This is the rear outer panel of an upright freezer's foamed cabinet. It shuts the shell behind and stays in view, so it is wiped with water and 70% ethanol.

Take the middle of the panel as datum, x to the right as seen from the freezer's front and z up. The cabinet is 1,110 mm wide and 1,520 mm high outside. Roof and floor are 1 mm sheets that run over and under this panel to its outer face. The side walls end against its inner face, with flanges turned in 20 mm along the rear, top and bottom.

Two plastic sleeves pass through: 32 mm outside at (391, 620), and 28 mm at (347, −619). An insulation panel, 700 × 1,100 mm, is glued to the middle of the inner face. Two spacers that keep the freezer off the room's wall are welded on outside at (±400, 715).

Foam is poured against the inside. We build 1,500 cabinets a year.

Roof and floor need something to be joined to, while the side walls bring their own flanges. So the panel is folded at top and bottom only, 20 mm forward, and left flat at the sides, where it covers the side walls' rear flanges.

It is 1,518 mm high, which puts it between the 1 mm roof and floor. The two folds are cut back to 1,068 mm so that they pass between the side walls' top and bottom flanges, with 1 mm left at each end.

The glued panel and the foam around it stiffen the sheet, so 1 mm galvanised steel is enough. It spot-welds readily, and white powder coat takes the wiping. At this volume a laser and a press brake make it without its own tool.

The sleeve holes are cut at 32.4 and 28.4 mm, 0.2 mm larger all round than the sleeves. Half of that would be too tight: powder coat, 0.06 to 0.1 mm thick on the holes' edges, would leave 0.04 mm or nothing, and the sleeves could jam. The 0.1 to 0.14 mm that the coat now leaves all round lets the sleeves slide in and leaves the foam little way out. Both lie outside the glued insulation panel.

The part in CadQuery (millimetres):

```python
"""Back, lying on its outer face: x is the brief's x, y is the brief's z, and z runs forward into the cabinet."""

import cadquery as cq

WIDTH = 1110
CAB_H = 1520
SKIN = 1
LAP = 20
SLEEVE_D = 32
REAR_PORT = (391, 620)
RELIEF = (347, -619)
RELIEF_SLEEVE = (28, 25)
SLEEVE_PLAY = 0.4  # on the diameter, as cut; powder coat takes up to 0.2 of it


def pan(w, d, t, h):
    """A folded pan with walls toward +y and -y, shortened to pass between those of the side walls."""
    length = w - 2 * (LAP + 1)
    inside = (
        cq.Workplane("XY", origin=(0, 0, t))
        .box(length + 2, d - 2 * t, h, centered=(True, True, False))
        .faces("<Z").edges("|X").fillet(t)
    )
    channel = (
        cq.Workplane("XY")
        .box(length, d, h, centered=(True, True, False))
        .faces("<Z").edges("|X").fillet(2 * t)
        .cut(inside)
    )
    sheet = cq.Workplane("XY").box(w, d - 4 * t, t, centered=(True, True, False))
    return sheet.union(channel)


back = (
    pan(WIDTH, CAB_H - 2 * SKIN, SKIN, LAP)
    .copyWorkplane(cq.Workplane("XY"))
    .pushPoints([REAR_PORT]).circle((SLEEVE_D + SLEEVE_PLAY) / 2).cutBlind(SKIN)
    .copyWorkplane(cq.Workplane("XY"))
    .pushPoints([RELIEF]).circle((RELIEF_SLEEVE[0] + SLEEVE_PLAY) / 2).cutBlind(SKIN)
)

result = back
```
